This is the side wall of a hospital cabinet's liner, wiped with disinfectant daily. Measure heights from the underside of the floor and depths from the wall's front edge. Floor, back and roof are one 0.8 mm skin, 586 mm high outside; its back is at 582 mm depth, with 8.8 mm outer corners, and the wall is welded over its ends. With the door shut, two hinge arms, 8 mm thick, reach 11.8 mm in past the front edge at heights of 99 and 494 mm. A foam door seal is bonded over the front edge and lines the openings for the arms, 1 mm thick. Outside, two fixing tabs are welded on at 202 and 384 mm height, 21 to 46 mm deep. Inside, a shelf rail, 485 mm long and 20 mm wide, with its top at 294 mm, carries up to 150 N. 600 walls a year, half of them left-hand.

Stainless 304 stands the disinfectant and welds to the rest of the liner. The wall is 0.8 mm thick, like its neighbours, so the weld heats both sheets alike. The shelf's 150 N, at most 20 mm off the wall, bends it with 3 N m over the rail's 485 mm, which gives 58 MPa at most.

The blank is flat, 582 × 586 mm, and laser-cut. Its two rear corners are rounded to 8.8 mm so that the edge runs flush with the folded skin. The front corners stay square.

Two notches let the hinge arms in when the door is shut. Each is 11 mm high, 1.5 mm clear above and below the arm, and 14.2 mm deep, which leaves 2.4 mm behind it. The seal takes 1 mm of each gap, so 0.5 mm stays free above and below the arm and 1.4 mm behind it. Nothing is bent or formed, so the same blank serves the other side of the cabinet.

The model, in build123d:

```python
"""Liner side. x to the rear, from 306.2 mm behind the front edge; y up, from mid-height, 293 mm above the floor's underside. The shut door's hinge arms reach into its notches."""

import math
from build123d import *

FRONT = -350
BOW = 700
BOW_Y = FRONT + BOW
PIVOT = (244, -293)
HINGE_Z = (320, 715)
GOOSE_T = 8
DECK_Z = 199
DECK_T = 2
TUBE = 25
FRAME_Z = DECK_Z + DECK_T
LINER_HALF = 210
LINER_BACK = 276
LINER_Z = (FRAME_Z + TUBE, 812)
LINER_T = 0.8
LINER_R = 8
LINER_IN = 11
LINER_MID = sum(LINER_Z) / 2


def bow_y(x, inset=0):
    """Where the cabinet's bowed front lies, from front to rear; this x runs across the cabinet, from its middle."""
    return BOW_Y - math.sqrt((BOW - inset) ** 2 - x * x)


LINER_MOUTH, HINGE_NOTCH_Y = bow_y(LINER_HALF, LINER_IN), PIVOT[1] + 1
LEAF_Z = [z + 1 + GOOSE_T / 2 for z in HINGE_Z]

with BuildPart() as side:
    with BuildSketch() as outline:
        with Locations((LINER_MOUTH, 0)):
            Rectangle(LINER_BACK - LINER_MOUTH, LINER_Z[1] - LINER_Z[0], align=(Align.MIN, Align.CENTER))
        fillet(outline.vertices().group_by(Axis.X)[-1], LINER_R + LINER_T)
        with Locations(*[(HINGE_NOTCH_Y, z - LINER_MID) for z in LEAF_Z]):
            RectangleRounded(40, GOOSE_T + 3, 1, align=(Align.MAX, Align.CENTER), mode=Mode.SUBTRACT)
    extrude(amount=LINER_T)

result = side.part
```
